- Holds four fingers on a carrier that swings 90° about the knuckle line.
- Datum: the knuckle axis. x runs out to the plate, y the way the fingers close; heights are from the gearbox face.
- Bolts to the outer side of two upright 6 mm rods at x 46. Rod at y 58: M3 cross threads at z −90 and −178. Rod at y −10: at z −128 and −178.
- Fingers lie on the axis side, centred at y 30, at z −97, −121, −145 and −169. One elastic strap, 20 mm wide and 1.5 mm thick, must form a loop round each and come out for washing.
- Spasm: 50 N over the four loops, pulling on the strap.
- Skin touches every edge.
- 120 per year.

A single strap woven in and out of a sheet makes all four loops, so the plate is mostly a pattern of slots. Each finger gets two, 21 × 3 mm, which leaves 3 mm webs between neighbours. In a spasm a web carries about 12.5 N over 21 mm: 33 N mm on the 1.8 mm³ that its rounded edges leave, or 18 MPa. So 2 mm 5052-H32 is ample, and it bends without cracking at a 2 mm inside radius.

The leaf lies flat on both rods and is held by four M3 screws in 3.4 mm holes. Its upper rear corner is cut away, because the rear rod's first screw sits lower than the front one's.

Along the rear edge I fold a wing toward the axis. It stiffens that edge and turns a long cut edge into a rounded bend behind the fingers. Free corners are rounded, the large ones by 6 mm or more. Rounded corners alone would leave every cut edge square through the 2 mm sheet, and the laser leaves such an edge sharp enough to hurt skin. So before the bend, all edges, those of the slots and screw holes too, are deburred and rounded to 0.5 mm on both faces. The wing's inner corner beside the bend has a 2 mm radius, so that the rounding runs on through it. Laser, edge rounding and one bend make the piece.

CAD program (CadQuery, mm):

```python
"""Finger plate."""

import cadquery as cq

THIN = 2
M3_CLEAR = 3.4
ROD_D = 6
ROD_X = 46
FRONT_ROD_Y = 58
REAR_ROD_Y = -10
LEAF_TOP, LEAF_BOTTOM, LEAF_FRONT, LEAF_SHOULDER, WING_Y, WING_R, WING_TIP, WING_TOP = -78, -188, 64, -118, -19, 16, 11, -98
FRONT_PLATE_SCREWS, REAR_PLATE_SCREWS = (-90, -178), (-128, -178)
FINGERS, FINGER_Z, FINGER_PITCH, LOOP_Y, LOOP_W = 4, -97, 24, 30, 20
STRAP_SLOT = 3
STRAP_WEB = 3
EDGE_R = 0.5  # on both faces of the sheet, for the skin
LEAF_X = ROD_X + ROD_D / 2
PLATE_SCREWS = [(FRONT_ROD_Y, z) for z in FRONT_PLATE_SCREWS] + [(REAR_ROD_Y, z) for z in REAR_PLATE_SCREWS]
LOOPS = [FINGER_Z - k * FINGER_PITCH for k in range(FINGERS)]

root, wing_root = WING_Y + THIN, LEAF_X - THIN
crest = LOOP_Y - LOOP_W / 2 - 6

leaf = (
    cq.Workplane("YZ", origin=(LEAF_X, 0, 0))
    .polyline([(root, LEAF_BOTTOM), (LEAF_FRONT, LEAF_BOTTOM), (LEAF_FRONT, LEAF_TOP), (crest, LEAF_TOP), (REAR_ROD_Y, LEAF_SHOULDER), (root, LEAF_SHOULDER)])
    .close()
    .extrude(THIN)
    .edges("|X and (not <Y)")
    .fillet(6)
)
slots = (
    cq.Workplane("YZ", origin=(LEAF_X, 0, 0))
    .pushPoints([(LOOP_Y, z + side * (FINGER_PITCH - STRAP_WEB - STRAP_SLOT) / 2) for z in LOOPS for side in (-1, 1)])
    .rect(LOOP_W + 1, STRAP_SLOT)
    .extrude(THIN)
    .edges("|X")
    .fillet(0.5)
)
bend = (
    cq.Workplane("XZ", origin=(wing_root, root, 0))
    .center(1.5 * THIN, (LEAF_SHOULDER + LEAF_BOTTOM) / 2)
    .rect(THIN, LEAF_SHOULDER - LEAF_BOTTOM)
    .revolve(90, (-1.5 * THIN, 0), (-1.5 * THIN, -1))
)

side = WING_TIP + 2 * WING_R
wing = (
    cq.Workplane("XZ", origin=(0, WING_Y, 0))
    .moveTo(WING_TIP + 10, LEAF_BOTTOM)
    .lineTo(wing_root, LEAF_BOTTOM)
    .lineTo(wing_root, LEAF_SHOULDER)
    .lineTo(side + 2, LEAF_SHOULDER)
    .tangentArcPoint((side, LEAF_SHOULDER + 2), relative=False)
    .lineTo(side, WING_TOP - WING_R)
    .threePointArc((WING_TIP + WING_R, WING_TOP), (WING_TIP, WING_TOP - WING_R))
    .lineTo(WING_TIP, LEAF_BOTTOM + 10)
    .tangentArcPoint((WING_TIP + 10, LEAF_BOTTOM), relative=False)
    .close()
    .extrude(THIN)
)

screws = cq.Workplane("YZ", origin=(LEAF_X, 0, 0)).pushPoints(PLATE_SCREWS).circle(M3_CLEAR / 2).extrude(THIN)
plate = leaf.cut(slots).union(bend).union(wing).cut(screws)

leaf_box = cq.selectors.BoxSelector(
    (LEAF_X - 1, root + 1, LEAF_BOTTOM - 1),
    (LEAF_X + THIN + 1, LEAF_FRONT + 1, LEAF_TOP + 1),
)
result = plate.edges(leaf_box).edges("not |X").fillet(EDGE_R)  # runs on round the bend and the wing
```
